Two square-flanged cable receptacles stand on top of a servo motor, one on a connector box and one on the rear cap. Each needs a seal beneath it that keeps out water jets and coolant mist (IP65). That makes 10,000 a year.

Datum is the receptacle's centre. Its flange is 63.5 square, and a round tail of 50 passes down through the seat. Four M4 screws stand on a 49.2 square. Round each screw lies a washer, 9 across and 0.8 thick, metal to metal between flange and seat, so the screws can't crush the seal. The seats are flat and milled: 70.5 square with a 50.6 hole on the box, 68.5 square on the cap, with an opening 62 wide and a screw boss 11.2 wide in each corner of it, which carries the washer.

The housing below reaches 105 °C at full load; the seats lie further out and run cooler. The seal is laid in place first, and should then keep the washers where they are put.

Both seats are flat and the washers fix the gap, so a flat sheet is enough. At 1 mm thick it is squeezed to 0.8, a fifth, however hard the screws are driven.

The outline is 65.5 square with 6 mm corners. It stands 1 mm past the flange, so a slightly shifted gasket still covers the whole joint. The middle hole is 50.6 and clears the tail by 0.3 all round.

The four screw holes are 8.2, which is 0.8 less than the washers. The rubber grips the washers, which stay put while the receptacle is lowered. Plain M4 washers may measure only 8.64, and these would lie up to 0.16 loose in holes of 8.8. Holes of 8.2 grip the smallest washer even if they are cut 0.25 too wide. Between each washer and the middle hole, 5 mm of rubber remains. On the cap the flange laps the wall by only 0.75 mm at the middle of each side, so that joint must be tested for IP65.

Nitrile resists oil and coolant and costs little, and a steel-rule die cuts it in one stroke. It stands about 100 °C, so the temperature of both seats must be measured at full load.

CAD program (OpenSCAD, mm):

```openscad
// Receptacle gasket.

$fn = 192;

PLATE_W = 63.5;
PLATE_CORNER = 6;
PLATE_PITCH = 49.2;
SHELL_TAIL_D = 50;
GASKET_T = 1;
WASHER_D = 9;
WASHER_GRIP = 0.8;  // holds even the smallest M4 washer, 8.64 across
PLATE_HOLES = [for (p = [[1, 1], [-1, 1], [-1, -1], [1, -1]]) p * PLATE_PITCH / 2];

module rounded_square(size, r) {
    offset(r = r)
        square(size - 2 * r, center = true);
}

module gasket() {
    linear_extrude(height = GASKET_T)
        difference() {
            rounded_square(PLATE_W + 2, PLATE_CORNER);
            circle(r = SHELL_TAIL_D / 2 + 0.3);
            for (p = PLATE_HOLES)
                translate(p)
                    circle(d = WASHER_D - WASHER_GRIP);
        }
}

gasket();
```
